The rear shell of a delivery robot comes off for service by screws driven from outside. Near its top, at two places, it needs something solid to screw into, standing on a 3 mm aluminium frame plate. The shell is 3 mm thick. Its inner face leans 8° inward toward the top there and curves in plan to a radius of 330 mm. The frame has a 5.6 mm hole 18 mm inboard of that face, measured 8 mm above the plate, and reached from below. The outside screw is an M4 × 10, square to the shell. It is undone many times in the robot's life and may take a 100 N pull alone. The fleet needs 400 a year.

Two screws meet in this piece: one from outside, undone often, and one from below that stays. Threads cut in plastic would wear, so both holes are 5.6 mm, for brass M4 inserts set with heat.

Printed nylon suits the leaning, curved face and needs no tool. The face is 20 mm wide and 16 mm high, shaped to the shell so that the screw draws it flat instead of denting it.

The outside hole runs square to that face and is 9.5 mm deep, room for an 8 mm insert. It needs material round it, so the web behind the face is 11 mm wide, which leaves 2.7 mm on each side of the hole. The upright hole goes through a 12 mm boss, 18 mm from the middle of the face. Between the end of one hole and the side of the other, at least 5.4 mm of nylon remains, so the two inserts do not disturb each other.

The model, in CadQuery:

```python
"""Top anchor. The origin is the middle of its face, 8 mm above the frame plate; x runs inboard and z up."""

import math
import cadquery as cq

WALL = 3
BLOCK_W = 20
BLOCK_H = 16
BLOCK_BOSS = 12
INSERT_HOLE = 5.6

lean, crown, radius, reach = 8, 0.12, 330, 18
half, deep = BLOCK_H / 2, reach + BLOCK_BOSS
shift = half * math.tan(math.radians(lean))

# a pad, a web and a boss
outline = (
    cq.Workplane("XY")
    .box(2 * reach, 11, 2 * BLOCK_H)
    .union(cq.Workplane("XY").center(reach, 0).circle(BLOCK_BOSS / 2).extrude(BLOCK_H, both=True))
    .union(cq.Workplane("XY").box(2 * WALL, BLOCK_W, 2 * BLOCK_H).rotate((0, 0, 0), (0, 1, 0), lean))
)

face_hole = (
    cq.Workplane("XY")
    .circle(INSERT_HOLE / 2)
    .extrude(9.5, both=True)
    .rotate((0, 0, 0), (0, 1, 0), lean - 90)
)
boss_hole = cq.Workplane("XY", origin=(reach, 0, -half)).circle(INSERT_HOLE / 2).extrude(BLOCK_H)

result = (
    cq.Workplane("XZ")
    .moveTo(crown - shift, -half)
    .threePointArc((0, 0), (crown + shift, half))
    .lineTo(deep, half)
    .lineTo(deep, -half)
    .close()
    .revolve(40, (radius, 0, 0), (radius, 1, 0))
    .rotate((radius, 0, 0), (radius, 0, 1), -20)
    .intersect(outline)
    .cut(face_hole)
    .cut(boss_hole)
)
```
